This shaft takes power from a chain inside a robot's hull to a track wheel outside it. Positions are x in mm from the robot's middle, growing outward.

- Sprocket: bore 15, from 41.7 to 66.7, chain line at 64, key 5 × 5 × 25, two M5 set screws at 51.5, one on the key and one on the shaft 90° from it
- Lip seal for 15: 70 to 77
- Self-aligning bearing 15 × 35 × 14: 79 to 93; it locates the shaft
- Wheel hub: bore 16, from 99 to 139, key 5 × 5 × 25
- Self-aligning bearing 12 × 32 × 14: 145 to 159; it floats in its housing
- Lip seal for 12: 160 to 165

The sprocket goes on from inside, the wheel and outer bearing from outside. Peak torque is 20 N m, with a chain pull of 730 N, at up to 73 rpm. Water and grit reach everything beyond the first seal. Twenty a year.

Because the wheel and sprocket go on from opposite ends, the shaft is thickest between them. A 19 mm collar from x 93 to 99 is the shoulder for both the locating bearing and the hub. Outward, the diameter falls to 16 and then 12; inward it is 15. Circlips in the grooves at 77.9 and 139 hold bearing and hub. The one at 66.7 only stops the sprocket from moving outward; its set screws keep it from sliding off the inner end. A set screw can't bite into a shaft as hard as this one, so the one beside the key enters a drilled spot, 6 mm wide and 1 mm deep.

It is turned from 420 stainless bar and hardened to 50 HRC, and the journals, seats and seal tracks are ground afterwards. 303 machines more easily and resists rust better, but it can't be hardened by heat treatment and stays under 30 HRC, where a lip seal in grit needs at least 45: both seals would wear grooves in the shaft and leak. Keyways, grooves and the set screw's spot are cut before hardening. Tempering stays below 350 °C, as more heat would cost rust resistance, and the seats and seal lips are greased at assembly. The seal tracks are plunge-ground, because a spiral could carry water under the lips. Grinding may leave a radius of 0.3 mm in the shoulders' corners, which clears the bearings and the hub. Bearing journals are 0.01 mm over size for a light press, and the sprocket and hub seats 0.02 mm under, so those slide on by hand.

The chain pulls 22 mm from the bearing's middle: 730 N × 22 mm = 16 N m, or 48 MPa in 15 mm. Torsion in the 14.3 mm grooves is 35 MPa. Both are low for this steel. Each key bears on 20 × 2 mm², at most 67 MPa. The shaft is 125 mm long and ends flush with the outer seal.

The part in CadQuery (millimetres):

```python
"""Drive shaft, drawn along z: z here is the brief's x, from the robot's middle outward.

420 stainless, hardened to 50 HRC; journals, seats and seal tracks are ground to these sizes afterwards."""

import cadquery as cq

LEAD = 0.5  # lead-in chamfer of seats and shaft ends
TRACK_X = 123
WHEEL_W = 32
WHEEL_X = TRACK_X - WHEEL_W / 2
AXLE_FIT = 11.98  # what bears on an inner ring
PLATE_X = 155
HOUSING_T = 10
HULL_BEARING, PLATE_BEARING, SHAFT_BEARING_W = (15, 35), (12, 32), 14
PLATE_SEAL = (12, 22, 5)
JOURNAL_TIGHT, BEARING_FLOAT = 0.01, 1  # k6 on the shaft
HULL_BEARING_X, PLATE_BEARING_X = 79, PLATE_X - HOUSING_T  # their inboard faces
SHAFT_END, SHAFT_D, SHAFT_COLLAR = 40, 16, 19
HUB_FLANGE_T = 8
HUB_X = WHEEL_X - HUB_FLANGE_T
HUB_KEY = (5, 25)
HUB_KEY_X, SPROCKET_KEY_X = HUB_X + 20, 53.5
KEY_DEPTH = {4: (2.5, 1.8), 5: (3, 2.3)}  # in the shaft, in the hub
CIRCLIPS = {10: (1, 9.6, 1.8, 3.3), 15: (1, 14.3, 2.2, 3.6), 16: (1, 15.2, 2.2, 3.7), 25: (1.2, 23.9, 3, 4.4)}  # DIN 471: thickness, groove, width, lugs
CHAIN_X = 64
SPROCKET_T = 5.3
SPROCKET_BORE = 15
SPROCKET_SET = 12.5  # from the chain line inward to the set screws
SET_SPOT = (6, 1)  # width and depth of the spot for the M5 set screw, which can't bite into the hardened shaft


def stepped(start, *steps, edge=LEAD):
    """A turned contour as (radius, z), from (diameter, length) steps; every outside corner has a lead-in, except at steps under 0.1 in radius."""
    points, z = [], start
    for k, (d, length) in enumerate(steps):
        drops = [(d - steps[j][0]) / 2 if 0 <= j < len(steps) else 2 * LEAD for j in (k - 1, k + 1)]
        low, high = [round(max(min(edge, drop / 2, length / 3), 0), 1) for drop in drops]
        if low:
            points.append((d / 2 - low, z))
        points += [(d / 2, z + low), (d / 2, z + length - high)]
        if high:
            points.append((d / 2 - high, z + length))
        z += length
    return points


def circlip_groove(shaft, z):
    thick, groove = CIRCLIPS[shaft][:2]
    return cq.Workplane("XY", origin=(0, 0, z)).circle(groove / 2 + 1).circle(groove / 2).extrude(thick + 0.1)


def key_seat(shaft, key, z):
    """The cutter of a closed keyway on the +x side of a shaft."""
    floor = shaft / 2 - KEY_DEPTH[key[0]][0]
    return cq.Workplane("YZ", origin=(floor, 0, z)).slot2D(key[1], key[0], 90).extrude(5)


BORE_CLIP_X = HULL_BEARING_X + SHAFT_BEARING_W
SHAFT_CLIPS = (CHAIN_X + SPROCKET_T / 2, HULL_BEARING_X - CIRCLIPS[SPROCKET_BORE][0])  # behind the sprocket, and against the hull's bearing

outside = stepped(
    SHAFT_END,
    (SPROCKET_BORE - 0.02, HULL_BEARING_X - SHAFT_END),
    (HULL_BEARING[0] + JOURNAL_TIGHT, SHAFT_BEARING_W),
    (SHAFT_COLLAR, HUB_X - BORE_CLIP_X),
    (SHAFT_D - 0.02, PLATE_BEARING_X - HUB_X),
    (PLATE_BEARING[0] + JOURNAL_TIGHT, SHAFT_BEARING_W),
    (AXLE_FIT, BEARING_FLOAT + PLATE_SEAL[2]),
)

# the set screw's spot, on -y
set_spot = (
    cq.Workplane("XZ", origin=(0, -(SPROCKET_BORE / 2 - SET_SPOT[1]), CHAIN_X - SPROCKET_SET))
    .circle(SET_SPOT[0] / 2)
    .extrude(5)
)

shaft = (
    cq.Workplane("XZ")
    .polyline([*outside, (0, outside[-1][1]), (0, outside[0][1])])
    .close()
    .revolve(360, (0, 0, 0), (0, 1, 0))
    .cut(circlip_groove(SPROCKET_BORE, SHAFT_CLIPS[0]))
    .cut(circlip_groove(SPROCKET_BORE, SHAFT_CLIPS[1] - 0.1))
    .cut(circlip_groove(SHAFT_D, WHEEL_X + WHEEL_W))
    .cut(key_seat(SHAFT_D, HUB_KEY, HUB_KEY_X))
    .cut(key_seat(SPROCKET_BORE, HUB_KEY, SPROCKET_KEY_X))
    .cut(set_spot)
)

result = shaft
```
